- The part carries the tread of a drive wheel on a warehouse robot and bolts to a wheel reducer.
- Datum: the reducer's output face, with z pointing outward. The face has a 32 mm pilot and six M8 threads on a 56 mm circle. The reducer's body behind it is 90 mm across.
- The tread is polyurethane, 200 mm outside, 6 mm thick and 49 mm wide, from z = -19.5 to z = 29.5. It is moulded onto this part and must not creep round or sideways.
- A flat cap closes the outer side, held by three M3 screws near its edge.
- Wheel load: 2 kN standing, about double over floor joints. Torque: 135 N m at peak.
- Damp concrete floors.
- Quantity: 600 a year.

A solid steel blank of 188 x 50 mm weighs 10.9 kg, and most of it would become chips. At 600 a year a sand casting in iron pays: it comes near to shape, is turned all over in two chuckings, and weighs about 3.4 kg.

The web is 10 mm thick and lies at z = 0 to 10. Its middle is thus the middle of the tread, and a straight wheel load does not bend it. The rim is 9 mm thick and 170 mm inside, well clear of the reducer that reaches into it.

Three grooves, 6 mm wide and 1 mm deep, key the tread against sliding off sideways; primer bonds it against creeping round.

The web has a 32 mm bore for the pilot and six 9 mm holes. At peak torque each screw's joint must hold 135 / 0.028 / 6 = 0.8 kN by friction, which is little for an M8. The cap's M3 threads sit in the rim's end face.

Turned iron rusts on damp floors, so the hub is painted. The tread's seat, the pilot bore, the threads and the faces that the M8 screws clamp stay free of paint.

The model, in FreeCAD:

```python
"""Wheel hub. z points outward; the rim's end on the robot's side lies on z = 0, and the reducer's output face on z = 20."""

import math
import FreeCAD as App
import Part
from FreeCAD import Vector


def sind(a):
    return math.sin(math.radians(a))


def cosd(a):
    return math.cos(math.radians(a))


def ring(r, count, start=0):
    return [(r * cosd(start + k * 360 / count), r * sind(start + k * 360 / count)) for k in range(count)]


CLEAR = {3: 3.4, 4: 4.5, 5: 5.5, 6: 6.6, 8: 9, 10: 11}  # ISO 273, medium
PITCH = {3: 0.5, 4: 0.7, 5: 0.8, 6: 1, 8: 1.25, 10: 1.5, 12: 1.75, 16: 2}  # ISO 261, coarse
LEAD_IN = 0.5
WHEEL_W = 50
WHEEL_BOLTS = ring(28, 6)
WHEEL_PILOT = 32
RIM_R = 94
RIM_T = 9
WEB_Z = 20
WEB_T = 10
CAP_THREAD = 9
CAP_SCREWS = ring(RIM_R - RIM_T / 2 - 0.5, 3, 90)


def drilled(shape, face, points, d, depth):
    return shape.cut([Part.makeCylinder(d / 2, depth, Vector(x, y, face - depth)) for x, y in points])


def tapped_blind(shape, face, points, m, depth):
    shape = drilled(shape, face, points, m, depth)
    return drilled(shape, face, points, round(m - PITCH[m] + 0.01, 1), depth + 3 * PITCH[m])


def half_section(outside, inside):
    """The section of a turned piece from (radius, z) lists, both from the top down."""
    points = [Vector(r, 0, z) for r, z in outside + inside[::-1]]
    return Part.Face(Part.makePolygon(points + points[:1]))


def rod(d, top, bottom, c=LEAD_IN):
    return [(d / 2 - c, top), (d / 2, top - c), (d / 2, bottom + c), (d / 2 - c, bottom)]


def bore(d, top, bottom, c=LEAD_IN):
    return [(d / 2 + c, top), (d / 2, top - c), (d / 2, bottom + c), (d / 2 + c, bottom)]


WHEEL_OUT = rod(2 * RIM_R, WHEEL_W, 0)
KEY_GROOVES, KEY_GROOVE_W, KEY_GROOVE_DEEP = (40, 28, 16), 6, 1  # key the tread to the rim
RIM = [WHEEL_OUT[1], *[p for z in KEY_GROOVES for p in ((RIM_R, z), (RIM_R - KEY_GROOVE_DEEP, z), (RIM_R - KEY_GROOVE_DEEP, z - KEY_GROOVE_W), (RIM_R, z - KEY_GROOVE_W))], WHEEL_OUT[2]]
WHEEL_IN = [(RIM_R - RIM_T + 0.5, WHEEL_W), (RIM_R - RIM_T, WHEEL_W - 0.5), (RIM_R - RIM_T, WEB_Z + WEB_T + 4), (RIM_R - RIM_T - 4, WEB_Z + WEB_T), *bore(WHEEL_PILOT, WEB_Z + WEB_T, WEB_Z),
            (RIM_R - RIM_T - 4, WEB_Z), (RIM_R - RIM_T, WEB_Z - 4), (RIM_R - RIM_T, 0.5), (RIM_R - RIM_T + 0.5, 0)]

hub = half_section([WHEEL_OUT[0], *RIM, WHEEL_OUT[3]], WHEEL_IN).revolve(Vector(0, 0, 0), Vector(0, 0, 1), 360)
hub = drilled(hub, WEB_Z + WEB_T, WHEEL_BOLTS, CLEAR[8], WEB_T)
hub = tapped_blind(hub, WHEEL_W, CAP_SCREWS, 3, CAP_THREAD)

result = hub
Part.show(result)
```
